- Takes torque from three planet gears to an actuator's lead screw, and passes the screw's push to a thrust bearing.
- Datum: the screw's shoulder, 13 mm across, positive rearward.
- Screw behind the shoulder: 10 mm, with a 3 x 3 x 8 key centred at 5.
- Planet pins: three, 5 mm press ends 4.3 long, on 21 mm radius, 120° apart, entering from the front.
- Needle thrust bearing, 15 x 28 mm, from 4.5 to 8.5. It must be centred.
- A second bearing's inner ring starts at 10.5. A lock nut behind it clamps both bearings against each other, and that force must not bypass them.
- Bearing plate between the two bearings: 16.5 mm bore from 8.5 to 10, and four M4 threads on 18.5 mm radius. While the nut is tightened the carrier is held from behind, through these threads.
- Surrounding bore: 52 mm.
- Stall: 2,000 N push, 2.1 N m.
- Quantity: 1,500 a year.

The push decides the material. It enters from the screw's shoulder over about 38 mm2 beside the chamfered bore and keyway, which is 2,000 / 38 = 53 MPa. C45 takes that and holds pressed pins.

I turn a disc of 50 x 4.5 with a hub in one piece, so the face that the needle bearing's washer runs with is square to the bore. The disc leaves 1 mm to the surrounding bore and 1.5 mm of rim outside the pin holes. Its thickness takes the full 4.3 mm of press length.

The hub is 14.95 across, to centre the 15 mm bearing, and ends at 10. That is 0.5 short of the next inner ring, so the lock nut loads the bearings and never the hub.

A broached keyway, 3 wide and 1.4 deep, runs right through. At stall the key carries 2,120 / 5 = 424 N. Two 3 mm holes on the 18.5 radius take a pin spanner.

CAD program (build123d, mm):

```python
"""Planet carrier."""

import math
from build123d import *

KEY_W = 3
KEYWAY_DEPTH = 1.4
MODULE, SUN_TEETH, PLANET_TEETH, PLANETS = 1, 21, 21, 3
PLANET_R = MODULE * (SUN_TEETH + PLANET_TEETH) / 2
PLANET_ANGLES = [180 + k * 360 / PLANETS for k in range(PLANETS)]
PLANET_PIN_SEAT_D = 5
CARRIER_D, CARRIER_T, CARRIER_HUB_D, CARRIER_L = 50, 4.5, 14.95, 10
HOLDING_HOLE_D = 3  # a pin spanner holds the carrier through the bearing plate while the lock nut is tightened
THRUST_BEARING = (10, 26, 8)  # the second bearing, behind the needle bearing; the carrier has the same 10 mm bore
BEARING_SCREW_R = 18.5
CARRIER_OUTSIDE = [(CARRIER_D, 0, 0.3), (CARRIER_D, CARRIER_T, 0.3), (CARRIER_HUB_D, CARRIER_T), (CARRIER_HUB_D, CARRIER_L, 0.3)]
CARRIER_INSIDE = [(THRUST_BEARING[0], 0, 0.4), (THRUST_BEARING[0], CARRIER_L, 0.3)]
UP = (Align.CENTER, Align.CENTER, Align.MIN)
OUTWARD = (Align.MIN, Align.CENTER, Align.MIN)


def polar(radius, angle):
    return radius * math.cos(math.radians(angle)), radius * math.sin(math.radians(angle))


def chamfered(contour, inside=False):
    """A contour's (diameter, z) points with its chamfers cut; its ends run into the faces."""
    step = 2 if inside else -2
    run = [(contour[0][0] + step, contour[0][1]), *contour, (contour[-1][0] + step, contour[-1][1])]
    points = []
    for before, (d, z, *size), after in zip(run, run[1:], run[2:]):
        for near in (before, after) if size else ():
            share = size[0] / math.hypot((near[0] - d) / 2, near[1] - z)
            points.append((d + (near[0] - d) * share, z + (near[1] - z) * share))
        if not size:
            points.append((d, z))
    return points


def half_section(outside, inside=None):
    """The face between two contours, to revolve about Z; without an inner one it reaches the axis."""
    outer = chamfered(outside)
    inner = chamfered(inside, True) if inside else [(0, outer[0][1]), (0, outer[-1][1])]
    return Face(Wire.make_polygon([(d / 2, 0, z) for d, z in outer + inner[::-1]]))


with BuildPart() as carrier:
    revolve(half_section(CARRIER_OUTSIDE, CARRIER_INSIDE), Axis.Z)
    Box(THRUST_BEARING[0] / 2 + KEYWAY_DEPTH, KEY_W, CARRIER_L, align=OUTWARD, mode=Mode.SUBTRACT)
    with Locations(*(polar(PLANET_R, angle) for angle in PLANET_ANGLES)):
        Hole(PLANET_PIN_SEAT_D / 2)
        Cone(PLANET_PIN_SEAT_D / 2 + 0.2, PLANET_PIN_SEAT_D / 2 - 0.2, 0.4, align=UP, mode=Mode.SUBTRACT)
    with PolarLocations(BEARING_SCREW_R, 2, 90):
        Hole(HOLDING_HOLE_D / 2)

result = carrier.part
```
